A forearm hangs from this spindle and turns with it in a block 140 mm high, on two 50 mm taper roller bearings set back to back, whose inner rings begin 11 mm inside each end; a lip seal for a 60 mm shaft closes the lower end, and an M50 × 1.5 lock nut with a tab washer sits just above the upper, and presses on the upper bearing through a ring 15 mm long that stands 4 mm out of the block. Below the block's lower face a fixed 12 mm plate with a 68 mm hole comes first, then at 40 mm a brake disc 5.6 mm thick, and under it the forearm's hub with a 40 mm bore and six M10 screws from below on a 62 mm circle. The load is 1,050 N m of bending and 1.5 kN of pull, a bundle of air tubes 18 mm across passes through the middle, and 120 are made a year.

Bending peaks at the lower bearing. With a 22 mm bore for the tubes, the 50 mm section there sees 1,050 N m / 11,800 mm³ = 89 MPa. I turn the spindle from quenched and tempered 42CrMo4, which leaves a good margin for the step at the shoulder, and give that step a 1.5 mm fillet.

The flange is 85 mm across and 25 thick. It starts 3 mm under the fixed plate and ends at the disc, and is deep enough for blind M10 threads. A spigot 11.6 mm long centres the disc and enters the hub by 6 mm.

The lower bearing's seat is 50.02 mm, a press fit. The rest is 49.98, so the upper bearing can slide while the nut sets it. A 7 mm keyway takes the washer's tongue. The journals are cut in one holding to run true.

Both ends of the 22 mm bore are rounded to a 2 mm radius, because the air tubes would chafe on sharp edges there as the forearm turns.

The part in CadQuery (millimetres):

```python
"""Elbow spindle."""

import cadquery as cq

PITCH = {4: 0.7, 5: 0.8, 6: 1, 8: 1.25, 10: 1.5, 12: 1.75, 16: 2}
TAP_DRILL = {4: 3.3, 5: 4.2, 6: 5, 8: 6.8, 10: 8.5, 12: 10.2, 16: 14}

PLATE_T = 12
BORE, CONE, LAND, SEAL, LENGTH, HOLE, FILLET = 50, 20, 60, 8, 140, 22, 1.5
LOCK_SLOT, LOCK_SLOT_DEPTH = 6, 2.5
SEAL_GAP = 3
RING_PROUD = 4
THREAD_PROUD = 21
KEYWAY_PLAY = 1
KEYWAY_PAST = 2
TIGHT = 0.02
SLIDE = 0.02
PILOT_H = 6
PILOT = 40
BORE_ROUND = 2  # the air tubes rub on both ends of the bore
ELBOW_FLANGE, ELBOW_FLANGE_T = 85, 25
SCREW_PCD, SCREW_COUNT, SCREW_START = 62, 6, 30
SCREW, SCREW_DEPTH = 10, 16
DISC_T = 5.6
DISC_GAP = 28

ELBOW_DISC_FACE = -PLATE_T - DISC_GAP

face, back, end = ELBOW_DISC_FACE, ELBOW_DISC_FACE + ELBOW_FLANGE_T, ELBOW_DISC_FACE - DISC_T - PILOT_H
cone_back = SEAL + SEAL_GAP
spindle_end = LENGTH + THREAD_PROUD

hole, pilot, flange, land = HOLE / 2, (PILOT - 0.05) / 2, ELBOW_FLANGE / 2, LAND / 2
seat, journal, step = (BORE + TIGHT) / 2, (BORE - SLIDE) / 2, cone_back + CONE

# From the seal's land over the first cone's seat to the lock nut's thread, and back down the hose bore.
spindle = (
    cq.Workplane("XZ")
    .polyline([
        (hole, end),
        (pilot - 1, end), (pilot, end + 1),
        (pilot, face),
        (flange - 0.5, face), (flange, face + 0.5),
        (flange, back - 1), (flange - 1, back),
        (land, back),
        (land, cone_back - 1), (land - 1, cone_back),
        (seat, cone_back),
        (seat, step),
        (journal, step + 1),
        (journal, spindle_end - 1.5), (journal - 1.5, spindle_end),
        (hole, spindle_end),
    ])
    .close()
    .revolve(360, (0, 0, 0), (0, 1, 0))
)

# Where the first cone's seat meets its shoulder.
spindle = (
    spindle.edges("%CIRCLE")
    .filter(lambda e: abs(e.Center().z - cone_back) < 0.01 and abs(e.radius() - seat) < 0.01)
    .fillet(FILLET)
)
spindle = (
    spindle.edges("%CIRCLE")
    .filter(lambda e: abs(e.radius() - hole) < 0.01)
    .fillet(BORE_ROUND)
)

# The keyway's width, its floor's radius, and the centre of its round end.
keyway_width = LOCK_SLOT + KEYWAY_PLAY
keyway_floor = BORE / 2 - LOCK_SLOT_DEPTH - KEYWAY_PLAY
keyway_end = LENGTH + RING_PROUD - KEYWAY_PAST
keyway = (
    cq.Workplane("YZ")
    .workplane(offset=keyway_floor)
    .center(0, spindle_end)
    .slot2D(2 * (spindle_end - keyway_end) + keyway_width, keyway_width, 90)
    .extrude(BORE / 2)
)
spindle = spindle.cut(keyway)

# Blind metric threads, drilled three pitches deeper.
for d, depth in [(SCREW, SCREW_DEPTH), (TAP_DRILL[SCREW], SCREW_DEPTH + 3 * PITCH[SCREW])]:
    holes = (
        cq.Workplane("XY", origin=(0, 0, face))
        .polarArray(SCREW_PCD / 2, SCREW_START, 360, SCREW_COUNT)
        .circle(d / 2)
        .extrude(depth)
    )
    spindle = spindle.cut(holes)

result = spindle
```
